- Holds the lower bearing's floating holder at the foot of a pump's motor housing. Datum: the housing's lower face, up positive, in mm.
- Housing: 36 bore, flange 60, four M3 threads on 51 at 0°. Its own four M3 screws, on 51 at 45°, have 5.5 heads hanging to -3.45 and must stay tight when the carrier comes off.
- Holder: 25.3 across, 13 long, lower face at 2.5, on a pad 25 x 19 x 1. Two silicone O-rings, 23 x 1.5, lie round it at 9 and 13. It may swing 0.1 in radius.
- Shaft nut: 17 across, -2.5 to 1.5, spinning.
- Motor leads cross at 23.
- Cover below: 62 bore, floor at -9; the air in it must escape upward, but not through the bearing.
- Load: 21 N down on the pad.
- The holder must be easy to push out.
- 600 a year.

The carrier is a flanged cup turned from 6061-T6, which leads the bearing's heat into the housing. Its 35.98 mm spigot centres it in the 36 mm bore; spigot and seat are finished in one chucking.

The seat is 25.5 mm. That gives the holder its 0.1 mm of swing and squeezes the O-rings from 1.5 to 1.25 mm. The mouth flares to 26.5 mm, wider than the rings' free 26 mm, so they enter without being cut.

At the bottom a ledge at 1.5 mm carries the pad. Its 19 mm eye clears the spinning nut by 1 mm and lets a drift push the holder out.

The flange is 3 mm thick. Four 3.4 mm holes take the carrier's own screws, and four 6.5 mm holes clear the housing's heads, so the motor stays fixed. A 2.5 mm hole runs the length of the spigot wall and vents the cover's room.

The part in FreeCAD (millimetres):

```python
"""Bearing carrier, flange down. z = 0 is the flange's lower face, 3 mm below the housing's lower face.

Heights in the pump count from the cover's underside, 14 mm below the housing's lower face.
"""

import math
import FreeCAD as App
import Part
from FreeCAD import Vector

EDGE = 0.5  # usual chamfer
REGISTER = 0.02
CLEAR = {2.5: 2.9, 3: 3.4, 4: 4.5, 5: 5.5}
COVER_H = 14
BLEED_D = 2.5
HOUSING_FLANGE_D = 60
HOUSING_PCD = 51
LOWER_Z = 22
HOLDER_LIP = 2
HOLDER_SEAT = 25.5
PAD_EYE = 19
PAD_T = 1
WAVE_H = 3
SHIM_T = 0.5
CARRIER_T, CARRIER_L, CARRIER_VENT_AT, HEAD_HOLE = 3, 20, [(15.3, 0)], 6.5
CORE_D = 36
CARRIER_Z = COVER_H - CARRIER_T
SHIM_Z = LOWER_Z - SHIM_T
WAVE_Z = SHIM_Z - WAVE_H
LOWER_HOLDER_Z = WAVE_Z - HOLDER_LIP


def bolt_circle(pcd, count=4, start=45):
    turns = [math.radians(start + 360 * i / count) for i in range(count)]
    return [(pcd / 2 * math.cos(a), pcd / 2 * math.sin(a)) for a in turns]


HOUSING_AT = bolt_circle(HOUSING_PCD)
CARRIER_AT = bolt_circle(HOUSING_PCD, 4, 0)


def above(datum, *corners):
    """Corners (diameter, height in the pump, chamfer if any), measured from a piece's own end face."""
    return [(d, z - datum, *size) for d, z, *size in corners]


def turned(corners):
    """The revolve of corners (diameter, z, chamfer if any)."""
    points = [Vector(c[0] / 2, 0, c[1]) for c in corners]
    outline = []
    for i, corner in enumerate(corners):
        p = points[i]
        if len(corner) == 3:
            for q in (points[i - 1], points[(i + 1) % len(points)]):
                outline.append(p + (q - p).normalize() * corner[2])
        else:
            outline.append(p)
    half = Part.Face(Part.makePolygon(outline + outline[:1]))
    return half.revolve(Vector(0, 0, 0), Vector(0, 0, 1), 360)


def holes(places, radius):
    """Cylinders right through the carrier."""
    return [Part.makeCylinder(radius, CARRIER_L + 2, Vector(x, y, -1)) for x, y in places]


CARRIER_OUT = [(HOUSING_FLANGE_D, 0, EDGE), (HOUSING_FLANGE_D, CARRIER_T, EDGE), (CORE_D - REGISTER, CARRIER_T), (CORE_D - REGISTER, CARRIER_L, EDGE)]
CARRIER_IN = above(CARRIER_Z, (PAD_EYE, CARRIER_Z), (PAD_EYE, LOWER_HOLDER_Z - PAD_T), (HOLDER_SEAT, LOWER_HOLDER_Z - PAD_T))
CARRIER_IN += [(HOLDER_SEAT, CARRIER_L - 1), (HOLDER_SEAT + 1, CARRIER_L)]

carrier = turned(CARRIER_OUT + CARRIER_IN[::-1])
carrier = carrier.cut(holes(CARRIER_AT, CLEAR[3] / 2))
carrier = carrier.cut(holes(HOUSING_AT, HEAD_HOLE / 2))
carrier = carrier.cut(holes(CARRIER_VENT_AT, BLEED_D / 2))  # the room in the cover breathes here, not through the bearing

result = carrier
Part.show(result)
```
